- Keeps 35 slip-on bristle rings on the core of a rotary brush, and comes off whenever worn rings are changed.
- Rings: 153.4 bore, solid out to 184 diameter, bristles beyond. Stacked, they are as long as the core.
- Core end: flat, 152.4 diameter, with four M10 threads on a 100 circle.
- A stub shaft of 44.45 stands out from the middle of that end and stays in place during the change.
- The rings weigh 25 kg together. Allow for 3 g along the axis, about 0.7 kN.
- Wet grit and salt; depot fitters have hand tools only.
- 40 a year.

To hold the rings, the disc has to overlap their solid part without standing far into the bristles. At 190 diameter it covers the 184 by 3 all round.

The rings push the disc away from the core, so the core's end gives it no support and the four bolts hold it. From their 100 circle to the edge of the 184 is a lever of 42. A quarter of 0.7 kN, 175 N, bends the plate at each bolt with 7.4 N m. If only a strip 30 wide carries that, less its 11 hole, the stress is 7400 / (19 × 6.35² / 6) = 58 MPa. Against S355's yield of 355 MPa, 6.35 mm of plate is ample.

The centre hole is 56.45. That is 6 clear of the stub on every side, so a fitter can slide the disc off over a rusty or dirty shaft without lining it up. Four 11 mm holes take the M10 bolts, whose heads face outward for a plain spanner.

A flat laser-cut ring does all this, with nothing to turn or fold.

The model, in OpenSCAD:

```openscad
// Clamp disc.

$fn = 96;

T6 = 6.35;
DISC_D = 190;
CLAMP_PCD = 100;
STUB_SHOULDER = 44.45;

d = DISC_D;
centre_d = STUB_SHOULDER + 12;
t = T6;
bolt_hole = 11;

linear_extrude(t)
    difference() {
        circle(d = d, $fn = 192);
        circle(d = centre_d);
        for (a = [45, 135, 225, 315])
            rotate(a)
                translate([CLAMP_PCD / 2, 0])
                    circle(d = bolt_hole);
    }
```
